If power fails while the figure bows, its neck sinks forward, and this piece must end that travel, and the backward one too. A rubber buffer 12 mm across and 10 mm long swings with the neck on a 40 mm radius and must be caught 34.5 degrees to either side of straight down; at the drive's 20 Nm peak it hits with 500 N. Below the neck axis, 125 mm down, is a 10 mm shelf with three M5 screws from underneath at 18 mm pitch; the drive's case fills a 28 mm radius round the axis, and the swinging neck bar passes 1 mm beside the buffer's lane. Six a year, indoors.

All the work is done in one plane, so a flat plate is enough: 10 mm 6061-T6, as thick as the buffer is long, cut by laser. The three M5 threads are tapped into its lower edge.

Two horns rise from the top, one at each end of the travel. Their faces stand 6 mm off the radial line, half the buffer's width, so the buffer meets them squarely at 34.5 degrees. They reach in to a radius of 33 mm, which leaves 5 mm to the drive's case.

The edge between the horns is an arc of 49 mm radius round the neck axis. The buffer sweeps out to 40 + 6 = 46 mm, which leaves it 3 mm all the way. A straight edge 46.05 mm below the axis would leave 0.05 mm: that is less than a laser cut holds, so the buffer would rub in the middle of its swing.

Each horn is 10 mm wide. The buffer pushes 9 mm from the root, so 500 N gives 500 x 9 / (10 x 10² / 6) = 27 MPa. The corners are rounded 3 mm.

The foot is 56 mm wide to spread the tipping load over the screws. A 30 x 40 mm slot lightens the middle and starts 20 mm up, above the threads.

The model, in CadQuery:

```python
"""Neck stop. x is forward, y to the left and z up. The neck axis runs along y through x = -37, z = 337; the shelf's top is at z = 212."""

import math
import cadquery as cq

NECK_X = -37
NECK_Z = 337
SHELF_Z = 202
SHELF_T = 10
SHELF_TOP = SHELF_Z + SHELF_T
MAST_T, MAST_W = 10, 28
NECK_TRAVEL = (-12, 57)
BUFFER = (12, 10)
HORN = (33, 49, 10)
BAR_Y = 30
STOP_Y = 1 - BAR_Y
SCREW_D, SCREW_LENGTH, PITCH = 5, 20, 0.8


def rotated(x, y, angle):
    a = math.radians(angle)
    return x * math.cos(a) - y * math.sin(a), x * math.sin(a) + y * math.cos(a)


(inner, outer, wide), face, swing = HORN, BUFFER[0] / 2, (NECK_TRAVEL[1] - NECK_TRAVEL[0]) / 2
corners = [rotated(x, -r, swing) for x, r in ((face, outer), (face, inner), (face + wide, inner), (face + wide, outer + wide))]
middle = (0, -outer / math.cos(math.radians(swing)))
knee = -outer - 2 * wide
half = [*corners, (MAST_W, knee), (MAST_W, SHELF_TOP - NECK_Z)]

part = (
    cq.Workplane("XZ", origin=(NECK_X, STOP_Y + MAST_T, NECK_Z))
    .polyline(half + [(-x, y) for x, y in reversed(half)] + [middle])
    .close()
    .extrude(MAST_T)
)
part = part.edges("|Y").filter(lambda e: e.Center().z > NECK_Z - outer).fillet(3)
part = part.edges("|Y").filter(lambda e: abs(e.Center().z - NECK_Z - knee) < 0.01).fillet(20)
# its rounding is the arc round the neck axis that clears the buffer
part = part.edges("|Y").filter(lambda e: abs(e.Center().x - NECK_X) < 0.01).fillet(outer)

slot = (
    cq.Workplane("XZ", origin=(NECK_X, STOP_Y + MAST_T, SHELF_TOP + 40))
    .slot2D(40, 30, 90)
    .extrude(MAST_T)
)
part = part.cut(slot)

# threads for the screws that come up through the shelf
thread = SCREW_LENGTH + 2 * PITCH - SHELF_T
seats = cq.Workplane("XY", origin=(NECK_X, STOP_Y + MAST_T / 2, SHELF_TOP)).pushPoints([(x, 0) for x in (-18, 0, 18)])
part = part.cut(seats.circle(SCREW_D / 2).extrude(thread))
part = part.cut(seats.circle((SCREW_D - PITCH) / 2).extrude(thread + 2 * PITCH))

result = part
```
